Design the joint piece between a foot and the crosspiece of a wheeled equipment stand. The buyer bolts the foot in at home; the crosspiece is fixed to the joint piece for good at the factory.

Measured from the middle of the joint, on the foot's top face:
- The foot is a steel tube 50 mm wide and 30 mm high with 3 mm corners, and runs on past the joint both ways.
- Two M6 bolts cross the foot horizontally, 38.5 mm either side of the middle and 15 mm below its top.
- The crosspiece, 50 mm wide and 30 mm high, butts square against one side at the middle, its top level with the foot's.
- Foot and joint piece each carry a 0.1 mm coat.
- Worst moment about the crosspiece's axis: 50 N m.

The same piece must serve left and right. 40,000 are needed a year.

A channel laid over the foot locates it before any bolt is in and gives the crosspiece a flat face to weld to. At 40,000 a year it comes from a progressive die: 2.5 mm DC01, pierced, cut and bent with a 2.5 mm inside radius, then tumbled, welded and powder coated.

Inside it is 50.7 mm wide. The 0.35 mm each side takes two coats and some error in the bends. The legs are 30 mm deep, so the crosspiece can be welded over its full height.

The 77 mm bolt pitch turns 50 N m into about 650 N per bolt, which is light for M6. It also leaves 7.5 mm between a 12 mm washer and the crosspiece, for the weld. The length of 105 mm puts 14 mm of metal beyond each hole's centre. Holes are 7 mm, to pass M6 after coating. The piece is symmetrical, so it fits either side.

The part in CadQuery (millimetres):

```python
"""End saddle."""

import cadquery as cq

tube_w = 50
tube_h = 30
plate_t, bend_r = 2.5, 2.5  # sheet thickness and inside bend radius
side_gap = 0.35
saddle_depth, saddle_corner = 30, 3
end_saddle_l, end_bolt_pitch = 105, 77
bolt_hole = 7
saddle_in = tube_w + 2 * side_gap


def channel(inside, depth, length, corner, t=plate_t):
    """A U along y, open downward, with the underside of its web at z = 0."""
    outer = (
        cq.Workplane("XY", origin=(0, 0, -depth))
        .box(inside + 2 * t, length, depth + t, centered=(True, True, False))
        .edges("|Y and >Z")
        .fillet(bend_r + t)
    )
    inner = (
        cq.Workplane("XY", origin=(0, 0, -depth))
        .box(inside, length, depth, centered=(True, True, False))
        .edges("|Y and >Z")
        .fillet(bend_r)
    )
    return outer.cut(inner).edges("|X and <Z").fillet(corner)


bolt_holes = (
    cq.Workplane("YZ", origin=(0, 0, -tube_h / 2))
    .rarray(end_bolt_pitch, 1, 2, 1)
    .circle(bolt_hole / 2)
    .extrude(saddle_in, both=True)
)

saddle = channel(saddle_in, saddle_depth, end_saddle_l, saddle_corner).cut(bolt_holes)

result = saddle
```
